Two of these stand in the nose of a small racing quadcopter. They join floor and roof, carry the tilting video camera between them, and hold the canopy outside. Heights are from the floor board's upper face, on the post's axis.

- Roof underside at 29 mm. An M2.5 screw comes down through it and reaches 4.4 mm below it.
- The floor board is 2 mm thick, with a slot of 4.35 mm across the aircraft by 7.4 mm along it. An M2.5 screw from below reaches 4.4 mm above the board.
- The camera's flat cheek bears on the inner side, 3 mm from the axis. Its M2.5 pivot screw passes across at 20.5 mm.
- The canopy's seat bears on the outer side, also at 3 mm. Its M2 screw enters at 9.3 mm.
- Flight loads are under 1 N, but the post must not turn when the screws in its ends are tightened.
- 6,000 a year, used outdoors.

Both side faces lie 3 mm from the axis, so 6 mm square aluminium bar gives them without machining. It is sawn, and the ends are milled to leave 29 mm between floor and roof.

A round end would let the post twist under the end screws. I mill a tenon 4.2 mm wide at the foot, which stands in the board's slot with 0.15 mm of play. It is 1.6 mm long in a 2 mm board, so the shoulders seat first. Two of its edges have a 0.4 mm chamfer to find the slot.

The top is tapped M2.5 to 5 mm, of which the screw needs 4.4 mm, and drilled to 5.9 mm. The hole ends flat in the model, but the point of a 2.05 mm drill runs 0.6 mm deeper, and stops 0.6 mm above the pivot's cross hole. Drilled to 6.9 mm, the flat end would still clear the cross hole by 0.25 mm, but the point would break into it by nearly 0.4 mm. The foot is tapped to 7.4 mm from the tenon's end. The pivot hole is a clear 2.7 mm, since its screw pulls on the camera's side. The canopy's hole is tapped M2 right through, so one post serves left and right. It is anodised with the threads plugged.

The model, in build123d:

```python
"""Nose post. Square bar between floor and roof. z is 0 on the ground under the aircraft; the floor board's upper face is at z = 10.5."""

from build123d import *

FLOOR_Z, ROOF_Z = 10.5, 39.5  # the floor board's upper face and the roof's underside
M2 = 2
M25 = 2.5
CLEAR_M25 = 2.7
LEAD_IN = 0.4
BAR = 6  # square bar
CANOPY_SCREW_Z = 19.8
POST_HOLES = [(5, 5.9), (7.4, 8.3)]  # depths tapped and drilled, in the upper and the lower end; the drill's point, not drawn, runs 0.6 deeper
TENON_W = 4.2
TENON_H = 1.6
PIVOT_Z = 31
UP = (Align.CENTER, Align.CENTER, Align.MIN)
DOWN = (Align.CENTER, Align.CENTER, Align.MAX)

with BuildPart() as post:
    with Locations((0, 0, FLOOR_Z)):
        Box(BAR, BAR, ROOF_Z - FLOOR_Z, align=UP)
        Box(TENON_W, BAR, TENON_H, align=DOWN)
    chamfer(post.edges().group_by(Axis.Z)[0].filter_by(Axis.Y), LEAD_IN)
    for z, (tapped, drilled) in zip((ROOF_Z, FLOOR_Z - TENON_H), POST_HOLES):
        with Locations((0, 0, z)):
            Hole(M25 / 2, tapped)
            Hole((M25 - 0.45) / 2, drilled)
    with Locations(Plane.YZ):
        with Locations((0, CANOPY_SCREW_Z)):
            Hole(M2 / 2)
        with Locations((0, PIVOT_Z)):
            Hole(CLEAR_M25 / 2)

result = post.part
```
